Job: drive a 66-tooth acetal wheel from a small electric motor in a toy quadcopter, 6 to 1.

- Wheel: module 0.3, 20° pressure angle, profile shift −0.3, face 2 mm, centres 11.55 mm.
- Motor shaft: 1.0 mm thick with a knurled end. With z 0 at its lower tip, the wheel's teeth lie from z 0.7 to 2.7, and the motor's nose is at z 4.9.
- The wheel is slid into mesh from below, blind, after the pinion is on.
- Up to 33,000 rpm and 1.3 mN m, in dust and damp.
- 240,000 a year, in a product where every cent is watched.

Six to one against 66 teeth makes 11 teeth. So few would be badly undercut at the root, and a profile shift of +0.3 takes most of that away. It matches the wheel's −0.3 and keeps the centres at 11.55 mm.

The tooth force is only 1.3 / 1.65 = 0.8 N. A moulded pinion can carry that and costs less than one cut from brass. PA6 runs well against acetal, and it stretches over the shaft's knurl: the bore is 0.95 mm, 0.05 mm tight. Some 0.8 mm of material is left between bore and tooth root.

The pinion is 3.2 mm long, so it covers the wheel's 2 mm face at both ends. The lower 0.6 mm of the teeth is chamfered, to let the wheel find its mesh from below. That chamfer ends before the wheel's face begins. The upper mouth of the bore has a lead-in for pressing.

The part in CadQuery (millimetres):

```python
"""Pinion."""

import math
import cadquery as cq

LEAD_IN = 0.3
MODULE = 0.3
PINION_TEETH = 11
SHIFT = 0.3
DEDENDUM = 1.4
PINION_THINNED = 0.03
MOTOR_SHAFT_D = 1
PINION_FACE = 3.2
PINION_BORE = MOTOR_SHAFT_D - 0.05
PINION_LEAD = 0.6


def tan(degrees):
    return math.tan(math.radians(degrees))


def gear_outline(teeth, shift, thinned):
    """Involute teeth of 20 degrees, one of them on +x."""
    pitch_r = MODULE * teeth / 2
    base_r = pitch_r * math.cos(math.radians(20))
    root_r = pitch_r + MODULE * (shift - DEDENDUM)
    tip_r = pitch_r + MODULE * (shift + 1)

    def involute(r):
        a = math.acos(min(base_r / r, 1))
        return math.tan(a) - a

    def half(r):
        thickness = MODULE * (math.pi / 2 + 2 * shift * tan(20)) - thinned
        return thickness / (2 * pitch_r) + involute(pitch_r) - involute(r)

    def at(r, side, k):
        angle = 2 * math.pi * k / teeth + side * half(r)
        return r * math.cos(angle), r * math.sin(angle)

    foot_r = max(base_r, root_r)
    middle_r = (foot_r + tip_r) / 2
    outline = cq.Workplane("XY").moveTo(*at(root_r, 1, -1))
    for k in range(teeth):
        outline = outline.lineTo(*at(root_r, -1, k))
        if root_r < foot_r:
            outline = outline.lineTo(*at(foot_r, -1, k))
        outline = (
            outline.threePointArc(at(middle_r, -1, k), at(tip_r, -1, k))
            .lineTo(*at(tip_r, 1, k))
            .threePointArc(at(middle_r, 1, k), at(foot_r, 1, k))
        )
        if root_r < foot_r:
            outline = outline.lineTo(*at(root_r, 1, k))
    return outline.close()


def tooth_lead(teeth, shift, end, depth, way):
    """The ring that chamfers a gear's teeth at its upper (way 1) or lower (-1) end, so that they slide into mesh."""
    tip = MODULE * (teeth / 2 + shift + 1)
    corner = [
        (tip - depth - 0.1, end + way * 0.1),
        (tip + 0.1, end + way * 0.1),
        (tip + 0.1, end - way * (depth + 0.1)),
    ]
    return cq.Workplane("XZ").polyline(corner).close().revolve(360, (0, 0, 0), (0, 1, 0))


bore_r = PINION_BORE / 2
bore = (
    cq.Workplane("XZ")
    .polyline([
        (0, 0),
        (bore_r, 0),
        (bore_r, PINION_FACE - LEAD_IN),
        (bore_r + LEAD_IN, PINION_FACE),
        (0, PINION_FACE),
    ])
    .close()
    .revolve(360, (0, 0, 0), (0, 1, 0))
)

pinion = (
    gear_outline(PINION_TEETH, SHIFT, PINION_THINNED)
    .extrude(PINION_FACE)
    .cut(bore)
    .cut(tooth_lead(PINION_TEETH, SHIFT, 0, PINION_LEAD, -1))
)

result = pinion
```
